A lid closes the encoder end of a servo actuator, and is taken off to reach the plugs inside. Datum: its butt face, on the axis.

- It meets a 110 mm square housing with 9 mm corner radii. The room inside is an octagon, 96 mm across flats, with its corners at (±48, ±29) and (±29, ±48) mm.
- A 3 mm wide gasket lies in the housing's end, starting 0.9 mm outside that octagon, and stands 0.3 mm proud. IP65.
- Four M6 cap screws on a 91 mm square clamp cover and housing together; the heads must not stand out.
- The housing has two 3.1 mm pin holes at (−49.5, 37.5) and (49.5, −37.5) for 3 mm pins, 10 mm long.
- Depth up to 25 mm. The actuator has a mass limit, so keep it light.
- Quantity: 600 a year.

What matters here is a flat rim that squeezes the gasket metal to metal. I mill the cover from 6061 plate, 15 mm thick, inside first.

The recess follows the housing's octagon and is 9 mm deep. It removes 8,490 mm² × 9 mm of aluminium, about 0.2 kg, and leaves a 6 mm floor. Because it stops at the octagon, the gasket bears on an unbroken face that starts 0.9 mm further out.

The corners keep their full thickness for the screws. Counterbores 6.5 mm deep sink the 6 mm heads by 0.5 mm and leave 8.5 mm under them. The pins are pressed into 2.98 mm blind holes, so they stay with the cover when it comes off, and they lie outside the gasket. The rear edge is rounded to 2 mm for handling.

CAD program (FreeCAD, mm):

```python
"""Rear cover."""

import math
import FreeCAD as App
import Part
from FreeCAD import Vector

CLEARANCE = {3: 3.4, 4: 4.5, 6: 6.6, 8: 9}
FRAME = 110
CORNER_R = 9
COVER_SEAM = 0.4
COVER_L = 15
TIE_SQUARE = 91
DOWEL_D = 3
DOWEL_DEEP = 6.5
DOWEL_TIGHT = 0.02
DOWEL_TIGHT_D = DOWEL_D - DOWEL_TIGHT
CAN_INSIDE, CAN_WEB_START, CAN_INSIDE_R = 96, 29, 6
CAN_DOWEL = (37.5, 49.5)
COVER_RECESS, COVER_SINK_D, COVER_SINK, COVER_EDGE = 9, 11, 6.5, 2


def corners_of(wide, high, x=0, y=0):
    return [(x + u * wide / 2, y + v * high / 2) for u, v in ((1, 1), (-1, 1), (-1, -1), (1, -1))]


TIE_HOLES = corners_of(TIE_SQUARE, TIE_SQUARE)
CAN_DOWELS = [CAN_DOWEL, (-CAN_DOWEL[0], -CAN_DOWEL[1])]
COVER_DOWELS = [(-y, x) for x, y in CAN_DOWELS]  # CAN_DOWELS are the pins at the housing's other end; the cover's stand a quarter turn on from them
CAN_OCTAGON = [(u * a, v * b) for u, v in ((1, 1), (-1, 1), (-1, -1), (1, -1))
               for a, b in ((CAN_INSIDE / 2, CAN_WEB_START), (CAN_WEB_START, CAN_INSIDE / 2))[::u * v]]


def upright_edges(shape):
    return [e for e in shape.Edges if abs(e.tangentAt(e.FirstParameter).z) > 0.99]


def frame_block(length, corner_r=CORNER_R):
    """The body's square."""
    block = Part.makeBox(FRAME, FRAME, length, Vector(-FRAME / 2, -FRAME / 2, 0))
    return block.makeFillet(corner_r, upright_edges(block))


def can_inside(length):
    points = [Vector(x, y, 0) for x, y in CAN_OCTAGON]
    inside = Part.Face(Part.makePolygon(points + points[:1])).extrude(Vector(0, 0, length))
    return inside.makeFillet(CAN_INSIDE_R, upright_edges(inside))


def drill_point(d):
    return d / 2 / math.tan(math.radians(59))


def blind_hole(d, depth):
    """What a drill takes out below z = 0."""
    down = Vector(0, 0, -1)
    hole = Part.makeCylinder(d / 2, depth, Vector(0, 0, 0), down)
    point = Part.makeCone(d / 2, 0, drill_point(d), Vector(0, 0, -depth), down)
    return hole.fuse(point)


def on_front(points, z=0):
    return [App.Placement(Vector(x, y, z), App.Rotation(Vector(1, 0, 0), 180)) for x, y in points]


cover = frame_block(COVER_L)
cover = cover.makeChamfer(COVER_SEAM, [e for e in cover.Edges if e.CenterOfMass.z < 0.001])
cover = cover.makeFillet(COVER_EDGE, [e for e in cover.Edges if e.CenterOfMass.z > COVER_L - 0.001])
cover = cover.cut(can_inside(COVER_RECESS))
for x, y in TIE_HOLES:
    cover = cover.cut(Part.makeCylinder(CLEARANCE[6] / 2, COVER_L, Vector(x, y, 0)))
    cover = cover.cut(Part.makeCylinder(COVER_SINK_D / 2, COVER_SINK, Vector(x, y, COVER_L - COVER_SINK)))
for place in on_front(COVER_DOWELS):
    cover = cover.cut(blind_hole(DOWEL_TIGHT_D, DOWEL_DEEP).transformed(place.toMatrix()))

result = cover
Part.show(result)
```
